Design the seat for the removable front of a vacuum ion source. The front carries the grids and comes off for cleaning. Heights are from the seating face; angles run anticlockwise, seen from the front.
- Shell: 242 mm bore, ending 3.5 mm above the seating face. Eight countersunk M2.5 × 8 screws come through it 5 mm below that face, at 22.5° and every 45°.
- Two M5 × 10 screws hold the front, at 114.5 mm radius, 15° and 195°. They pass 3 mm of the front's plate first.
- Three 6 mm pins on the front, 40 mm long and tapered over their last 20 mm, enter the part: one at 115 mm radius, 270°; two at 116.1 mm, 70.6° and 109.4°.
- The grid stack, 210 mm across down to 19 mm below the seating face, passes through. Beside the part it is at −500 V; keep at least 1 mm.
- Springs push the front off with 20 N; its handles may be pulled with 250 N.
- Vacuum, about 220 °C, no trapped air. Yearly need: 120.

This ring guides the front in, stops it and holds it, while live grids pass through its middle. It is 304L, turned from a laser-cut blank, then drilled and tapped in a jig.

The 218 mm bore leaves 4 mm round the grid stack. The pins have 6.5 mm holes, so once their full width is in, the front can wander only 0.25 mm and the stack can't touch. The three holes are unequally spaced, so the pins enter one way round only.

The outside is 241.7 mm, which slides into the shell with 0.15 mm all round. Between the two outer pin holes and the rim 1.5 mm of steel remains.

At 10 mm thick, the ring gives each M5 screw 7 mm of thread and hides its tip. Pulled by the handles, each screw carries (20 + 250) / 2 = 135 N. The M5 threads go through, and the M2.5 core holes open into the bore, so all of them vent.

The part in FreeCAD (millimetres):

```python
"""Seat ring, built up from its rear face at z = 0; the seating face is at z = 10.

BODY_H, SEAT_SCREW_Z, PLATE_Z and SEAT_Z are heights from the shell's rear end.
"""

import FreeCAD as App
import Part
from FreeCAD import Vector


def spaced(count, first):
    return [first + 360 * i / count for i in range(count)]


CORE = {2.5: 2.05, 3: 2.5, 4: 3.3, 5: 4.2, 6: 5}
BODY_R, BODY_H = 123, 251
WALL = 2
INNER_R = BODY_R - WALL
FIT_R = INNER_R - 0.15
RIM_ANGLES = spaced(8, 22.5)
SEAT_SCREW_Z = 240
SHROUD_SCREW = 2.5
SHROUD_TAP = 7.5
PLATE_T = 6
PLATE_Z = BODY_H - PLATE_T
FRONT_ANGLES, FRONT_R = spaced(2, 15), 114.5
FRONT_SCREW = 5
PIN_ANGLE = 270
PIN_R = 115
HANDLE_SPAN = 77
HANDLE_Y = 109.5
REAR_FEET = [Vector(x * HANDLE_SPAN / 2, HANDLE_Y, 0) for x in (-1, 1)]
PIN_HOLE = 6.5
SEAT_R = 109
SEAT_T = 10
SEAT_Z = PLATE_Z - SEAT_T


def polar(r, angle, z=0):
    turn = App.Rotation(Vector(0, 0, 1), angle)
    return App.Placement(turn.multVec(Vector(r, 0, z)), turn)


def radial(r, angle, z):
    """A place whose +z points away from the axis."""
    return polar(r, angle, z) * App.Placement(Vector(), App.Rotation(Vector(0, 1, 0), 90))


def circle_of(r, angles, z=0):
    return [polar(r, a, z).Base for a in angles]


def tapped(size, thread, depth):
    wide = Part.makeCylinder(size / 2, thread + 1, Vector(0, 0, -thread))
    core = Part.makeCylinder(CORE[size] / 2, depth, Vector(0, 0, -depth))
    return wide.fuse(core)


def through(size, length, at=Vector()):
    return Part.makeCylinder(size / 2, length + 2, at - Vector(0, 0, 1))


def make_tube(outside, bore, length):
    return Part.makeCylinder(outside / 2, length).cut(through(bore, length))


def frame_ring(bore_r, thickness, screw_z):
    ring = make_tube(2 * FIT_R, 2 * bore_r, thickness)
    screw = tapped(SHROUD_SCREW, SHROUD_TAP, INNER_R - bore_r + 1)
    return ring.cut([screw.transformed(radial(FIT_R, a, screw_z).toMatrix()) for a in RIM_ANGLES])


ring = frame_ring(SEAT_R, SEAT_T, SEAT_SCREW_Z - SEAT_Z)
holes = [through(FRONT_SCREW, SEAT_T, at) for at in circle_of(FRONT_R, FRONT_ANGLES)]
holes += [through(PIN_HOLE, SEAT_T, at) for at in [polar(PIN_R, PIN_ANGLE).Base] + REAR_FEET]

result = ring.cut(holes)
Part.show(result)
```
